Caster fork for a small toy robot. Heights are from the floor, on the swivel axis.
- It carries one wheel and swivels freely all round.
- Bracket above: a sleeve 8.3 to 8.4 mm outside ends at 22.5, under an 11 mm boss whose face is at 25.3. Its bore is 6.33 mm at 22.5 and 6.20 at 28.6, where it ends in a smaller hole.
- A split pin comes down through that hole, 3.7 mm across. Its barbs, 4.7 across, face upward at 21.0 and end at 19.4; they must keep the fork from dropping out.
- Wheel: 14.4 mm across, hub 11.1 long, stub axles 5.4 mm thick and 17.8 over their ends, which are chamfered by 0.6. The axle is level, at 7.2, and 1 mm off the swivel axis.
- The bracket's wall is 13.8 mm from the axis; above 16.5 its ribs come within 10.2.
- Load: about 0.6 N. A child pushes the wheel in by hand.
- 200,000 a year, at low cost.

The load is tiny; fitting the wheel by hand is the hard part. ABS springs well enough, and 200,000 a year calls for injection moulding, preferably without slides.

A closed axle hole would need a slide. So each 1.6 mm cheek bears on the axle only from above, and a U-shaped cradle outside it holds the axle from below. The mould halves pass each other at that face. The holes are 5.7 mm for the 5.4 mm axle.

Ramps at 30 degrees under the cradles let the axle's ends spread each cheek by about 1.25 mm on the way in. The cheeks stand 11.8 mm apart inside, which leaves 0.35 mm beside the hub.

The stem is 6.1 mm at its foot and 6.0 at the top, 0.2 less than its bore. The fork bears on the sleeve's end at 22.5, inside a collar that stops 0.2 mm short of the boss. The stem's 4.1 mm bore widens to 5.3 below 21.2, and that step hangs on the barbs when the toy is lifted.

The cradles' corners sweep an 11.7 mm radius, clear of the wall.

CAD program (CadQuery, mm):

```python
"""Fork. The origin is on the floor under the stem; the axle lies along y."""

from math import radians, tan
import cadquery as cq

DRAFT = 0.6
SHELF_Z = 31.3
BOSS_D, BOSS_Z = 11, 25.3
SLEEVE_D = 8.3
SLEEVE_Z = 22.5
STEM_D = 6
STEM_BORE = 4.1
CATCH_Z = 21.2
PLUG_L = 2.7
PRONG_SPAN = 3.7
PRONG_BARB = 0.5
FORK_W, FORK_SPAN, FORK_T, FORK_TOP, FORK_R, FORK_LEAN = 11.8, 15, 1.6, 22.6, 6.4, 3
CRADLE_OUT, CRADLE_TOP, CRADLE_DRAFT, TRAIL = 9.4, 11, 2, 1
CRADLE_RAMP, CRADLE_RAMP_ANGLE = 1, 30  # the axle's ends ride up these ramps and spread the cheeks
WHEEL_D = 14.4
AXLE_D = 5.4
AXLE_PLAY = 0.3


def lean(height, draft=DRAFT):
    return abs(height) * tan(radians(draft))


def post(d, z0, z1):
    """A round boss or core pin: d across at z0, narrowing by its draft toward z1."""
    way = cq.Vector(0, 0, 1 if z1 > z0 else -1)
    cone = cq.Solid.makeCone(d / 2, d / 2 - lean(z1 - z0), abs(z1 - z0), cq.Vector(0, 0, z0), way)
    return cq.Workplane(obj=cone)


def both_sides(half):
    """A symmetric polygon from its +x half."""
    return [*half, *[(-x, y) for x, y in half[::-1] if x]]


STEM_FOOT_D = STEM_D + 2 * lean(SHELF_Z - PLUG_L - SLEEVE_Z)
AXLE_Z = WHEEL_D / 2


def fork_arch(inset, z0):
    """The fork's section across its rolling direction, inset from the outside, down to z0."""
    half = FORK_SPAN / 2 - inset
    points = both_sides([
        (half + lean(AXLE_Z - z0, FORK_LEAN), z0),
        (half - lean(FORK_TOP - inset - AXLE_Z, FORK_LEAN), FORK_TOP - inset),
    ])
    arch = cq.Sketch().polygon([*points, points[0]]).vertices(">Y").fillet(FORK_R - inset).reset()
    return cq.Workplane("YZ").placeSketch(arch)


def round_end(d, length, draft, shift=0):
    """A half circle about the axle, and flanks that run up (or down) from it, close in by their draft and end shifted along x."""
    r, far = d / 2, d / 2 - lean(length, draft)
    return (
        cq.Workplane("XZ", origin=(TRAIL, 0, AXLE_Z))
        .moveTo(-r, 0)
        .threePointArc((0, -r if length > 0 else r), (r, 0))
        .lineTo(shift + far, length)
        .lineTo(shift - far, length)
        .close()
    )


def fork_side():
    """The fork's outline along its axle: it leans from the axle to the stem."""
    return round_end(FORK_W, BOSS_Z - AXLE_Z, DRAFT, -TRAIL)


bore = AXLE_D + AXLE_PLAY
cheeks = (
    cq.Workplane("YZ")
    .polyline(both_sides([
        (CRADLE_OUT - lean(AXLE_Z, CRADLE_DRAFT), 0),
        (CRADLE_OUT, AXLE_Z),
        (CRADLE_OUT - 0.1, CRADLE_TOP - 1.2),
        (FORK_SPAN / 2 - 0.5, CRADLE_TOP + 0.6),
    ]))
    .close()
    .extrude(FORK_W, both=True)
)
ramp_foot = FORK_SPAN / 2 + CRADLE_RAMP + 0.2
ramps = (
    cq.Workplane("YZ")
    .polyline(both_sides([
        (ramp_foot, AXLE_Z - FORK_W / 2),
        (ramp_foot - lean(FORK_W / 2, CRADLE_RAMP_ANGLE), AXLE_Z),
    ]))
    .close()
    .extrude(FORK_W, both=True)
)
cradles = (
    fork_side().extrude(CRADLE_OUT, both=True)
    .cut(round_end(bore, CRADLE_TOP, -CRADLE_DRAFT).extrude(FORK_SPAN, both=True))
    .intersect(cheeks)
    .cut(fork_arch(0, 0).extrude(FORK_W, both=True))
    .cut(ramps)
)

fork = (
    fork_arch(0, AXLE_Z - 2).extrude(FORK_W, both=True)
    .union(post(BOSS_D, FORK_TOP - 5, BOSS_Z - 0.2))
    .intersect(fork_side().extrude(FORK_SPAN, both=True))
    .cut(round_end(bore, -AXLE_Z, -4).extrude(FORK_SPAN, both=True))
    .cut(fork_arch(FORK_T, 0).extrude(FORK_W, both=True))
    .union(cradles)
    .cut(post(SLEEVE_D + 0.55, BOSS_Z, SLEEVE_Z))
    .union(post(STEM_FOOT_D, SLEEVE_Z, SHELF_Z - PLUG_L - 0.2))
    .edges(">Z").chamfer(0.3)
    .cut(post(STEM_BORE, CATCH_Z, SHELF_Z - PLUG_L))
    .cut(post(PRONG_SPAN + 2 * PRONG_BARB + 0.6, FORK_TOP - FORK_T - 2, CATCH_Z))  # the split pin's barbs catch on this step
)

result = fork
```
